Body of the right drive arm of a robot vacuum; it holds motor, gears and wheel, and swings with the floor. Datum: pivot axis, and the plane 1 mm outboard of the 70 by 18 wheel.

- Axle 52.4 mm behind the pivot, in a bush 5 x 9 x 5.
- Gear pins, 2 mm, 14 and 32 behind; gears up to 33.3 across, 2 to 11.6 outboard, under a separate cover.
- Motor on the pivot axis, its body inboard: can 24.4 x 30.8, boss 6.4, two M3 on 17.
- Pivot bearing: bore 28.5, 20 to 22 inboard. A second one, 15 to 17 outboard, takes an 8 mm journal on the cover.
- Spring: pulls rearward with 8.8 N, 28.1 above, 7 ahead, 7.5 outboard.
- Upper stop: a ceiling 19.6 above the pivot. Lower stop, after 28°: an edge 7.2 behind, 21.4 above.
- Switch lever to press when the wheel hangs: 6.8 behind, 23 to 26 above, 7 inboard.

Wheel load 14 N. 100,000 a year.

Motor, gears, bearing, spring and stops all need true positions to one another, so I put them in one ABS moulding.

The gear room is a tray 9 mm high outside, round at both ends, with a 1.8 mm floor and walls of about 1.6. Its end radius of 19.6 mm at the axle meets the ceiling and is the upper stop. A sleeve of 28.4 mm reaches 24 mm inboard round the motor and is also the pivot's journal, so the motor needs no room of its own. With 28.4 mm at its root and the 0.6° of draft used elsewhere, it would measure only 28.0 mm in the bearing, which leaves 0.5 mm of play instead of 0.1. So the sleeve's outside has 28.6 mm at its root and 0.3° of draft, polished; it measures 28.4 mm in the bearing, with 0.1 mm of play.

The bush sits in a boss of 13 mm, and the pins in blind holes. A horn 3 mm thick takes the spring. It leans 14°, so 8.8 × cos 14° = 8.5 N bends it; 8.5 N × 14.6 mm on a section 9.2 high gives 3 MPa, low enough for a load that never stops. Beside it a fin 3.6 mm thick leans 14° forward. When the wheel hangs it leans 14° back, presses the lever and lands on the edge.

The part in FreeCAD (millimetres):

```python
"""Right arm case. The origin is on the pivot axis, in the plane 1 mm outboard of the wheel; x points to the rear, y down and z outboard."""

import math
import FreeCAD as App
import Part
from FreeCAD import Vector

DRAFT = 0.6
THIN_CORNER_R = 0.8  # inside corners between walls
CLEAR_D = 3.2
LUG_D = 5.2
LUG_PILOT_D = 1.7
TIGHT, GRIP = 0.08, 2.9  # interference of a steel part in a moulding, and the length that grips
PIN_TIGHT = 0.03
TRACK = 224
WHEEL_W = 18
ARM_X = TRACK / 2 + WHEEL_W / 2 + 1
WHEEL_STAGES = ((0.5, 12, 44), (0.6, 12, 48), (0.6, 14, 54))  # module, pinion, wheel: 56.6 to 1
WHEEL_SHAFTS = [sum(m * (a + b) / 2 for m, a, b in WHEEL_STAGES[:k]) for k in range(4)]
ARM_L, AXLE_Y = WHEEL_SHAFTS[-1], -5  # the axle lies behind the robot's middle, so that a full dust bin leaves weight on the castor in front
GEAR_Z = 2.6
PIN_D = 2
ARM_R = (14.4, 19.6)
ARM_SPLIT = 9
CASE_WALL = 1.8
ARM_LUGS = [(4, 17), (4, -17), (ARM_L + 22, 0)]
SLEEVE_D = 28.4  # where it runs in the pivot's bearing, 20 to 22 inboard
SLEEVE_L = 24
HORN_R, HORN_LEAN, HORN_Z, FIN_R, FIN_T = 29, 14, (6, ARM_SPLIT), 26, 3.6
WELL = (102, 137, AXLE_Y - 36.5, AXLE_Y + 67)  # wheel well, measured from the robot's middle: outboard from and to, forward from and to
CAN_370, SCREWS_370 = (24.4, 30.8), 8.5  # 370 motor: can, and M3 holes from the middle


def polar(radius, angle, centre=(0, 0, 0)):
    return Vector(*centre) + Vector(radius * math.cos(math.radians(angle)), radius * math.sin(math.radians(angle)), 0)


def oblong(limits, inset, z):
    x0, x1, y0, y1 = limits
    x0, x1, y0, y1 = x0 + inset, x1 - inset, y0 + inset, y1 - inset
    return Part.makePolygon([Vector(x0, y0, z), Vector(x1, y0, z), Vector(x1, y1, z), Vector(x0, y1, z), Vector(x0, y0, z)])


def hull(circles, inset, z):
    """The outline round a pair of circles (x, radius) on the x axis."""
    (x0, r0), (x1, r1) = [(x, r - inset) for x, r in circles]
    lean = math.degrees(math.acos((r0 - r1) / (x1 - x0)))
    c0, c1 = Vector(x0, 0, z), Vector(x1, 0, z)
    return Part.Wire([
        Part.makeCircle(r0, c0, Vector(0, 0, 1), lean, 360 - lean),
        Part.LineSegment(polar(r0, -lean, c0), polar(r1, -lean, c1)).toShape(),
        Part.makeCircle(r1, c1, Vector(0, 0, 1), -lean, lean),
        Part.LineSegment(polar(r1, lean, c1), polar(r0, lean, c0)).toShape(),
    ])


def placed(shape, at=(0, 0), turn=0):
    return shape.rotated(Vector(0, 0, 0), Vector(0, 0, 1), turn).translated(Vector(at[0], at[1], 0))


def drawn(outline, sizes, root, tip, draft=DRAFT):
    """The solid of an outline between two levels, its sides leaning in toward the tip."""
    inset = abs(tip - root) * math.tan(math.radians(draft))
    return Part.makeLoft([outline(sizes, 0, root), outline(sizes, inset, tip)], True, True)


def discs(diameter, points, root, tip, draft=DRAFT):
    """Round solids between two levels, their sides leaning in toward the tip."""
    height, axis = abs(tip - root), Vector(0, 0, math.copysign(1, tip - root))
    r0 = diameter / 2
    r1 = r0 - height * math.tan(math.radians(draft))
    return [Part.makeCone(r0, r1, height, Vector(p[0], p[1], root), axis) for p in points]


def hollow(room, floor, radius):
    """The room of a pocket, with a fillet all round its floor."""
    return room.makeFillet(radius, [e for e in room.Edges if all(abs(v.Z - floor) < 0.001 for v in e.Vertexes)])


def bore(diameter, points, mouth, floor):
    """Cored pin holes."""
    return [Part.makeCylinder(diameter / 2, abs(floor - mouth), Vector(p[0], p[1], min(mouth, floor))) for p in points]


def pilot(points, mouth, floor, diameter):
    """Holes for thread-forming screws, with a lead-in."""
    lead_in = discs(diameter + 0.8, points, mouth, mouth + math.copysign(0.5, floor - mouth), 40)
    return discs(diameter, points, mouth, floor) + lead_in


def seat(diameter, points, mouth, floor, length=GRIP, draft=DRAFT, tight=TIGHT):
    """A press seat for a steel or bronze part: a drafted lead-in, then a straight grip."""
    grip = floor + math.copysign(min(length, abs(mouth - floor) - 0.5), mouth - floor)
    return bore(diameter - tight, points, grip, floor) + discs(diameter - tight, points, grip, mouth, -draft)


ARM_CIRCLES = [(0, ARM_R[0]), (ARM_L, ARM_R[1])]
ARM_PINS, ARM_AXLE = [(x, 0) for x in WHEEL_SHAFTS[1:3]], [(ARM_L, 0)]
HORN_EDGE = 3.2


def lug_bars(lugs, root, tip):
    bar = drawn(hull, [(-2.5, LUG_D / 2), (0, LUG_D / 2)], root, tip)
    return [placed(bar, (x, y), math.copysign(90, y) if y else 0) for x, y in lugs]


def gear_case(outside, circles, split, lugs, pins):
    """The deep half of a gear case: floor, wall, screw lugs and blind press seats for the gears' pins."""
    case = drawn(hull, circles, split, 0).fuse(outside + lug_bars(lugs, split, 0)).removeSplitter()
    room = drawn(hull, [(x, r - (CASE_WALL - 0.2)) for x, r in circles], split, CASE_WALL)
    case = case.cut(hollow(room, CASE_WALL, THIN_CORNER_R))
    case = case.cut(pilot(lugs, split, 1, LUG_PILOT_D))
    case = case.fuse(discs(4.4, pins, CASE_WALL, GEAR_Z - 0.2)).removeSplitter()
    return case.cut(bore(PIN_D - PIN_TIGHT, pins, GEAR_Z, 1))


def make_left_arm_case():
    """The motor lies in the sleeve, which is the pivot. The horn takes the spring; the fin trips the drop switch and is the lower stop."""
    up = 90 + HORN_LEAN
    horn = placed(drawn(hull, [(10, 5), (HORN_R, HORN_EDGE)], HORN_Z[1], HORN_Z[0]), turn=up)
    fin = placed(drawn(oblong, (13, FIN_R, -FIN_T / 2, FIN_T / 2), HORN_Z[0], -11, 0.5), turn=up)
    stop = placed(drawn(oblong, (13, 17, -0.9, 0.9), -11, WELL[0] + 0.15 - ARM_X), turn=up)  # keeps the wheel off the well's wall
    case = gear_case([horn, fin, stop], ARM_CIRCLES, ARM_SPLIT, ARM_LUGS, ARM_PINS)
    case = case.fuse(discs(SLEEVE_D + 0.2, [(0, 0)], 0, -SLEEVE_L, 0.3)).removeSplitter()  # polished; the draft takes the 0.2 off again by the bearing
    can = discs(CAN_370[0] + 0.7, [(0, 0)], -SLEEVE_L, 0)[0]
    case = case.cut(hollow(can, 0, THIN_CORNER_R))
    case = case.fuse(discs(13, ARM_AXLE, 0, CASE_WALL - 5)).removeSplitter()
    case = case.cut(seat(9, ARM_AXLE, CASE_WALL, CASE_WALL - 5))
    case = case.cut(bore(6.5, [(0, 0)], 0, CASE_WALL))  # centres the motor's boss
    case = case.cut(bore(CLEAR_D, [(0, SCREWS_370), (0, -SCREWS_370)], 0, CASE_WALL))
    case = case.cut(bore(2, [polar(HORN_R, up)], *HORN_Z))
    return case.removeSplitter()


result = make_left_arm_case().mirror(Vector(0, 0, 0), Vector(0, 1, 0))
Part.show(result)
```
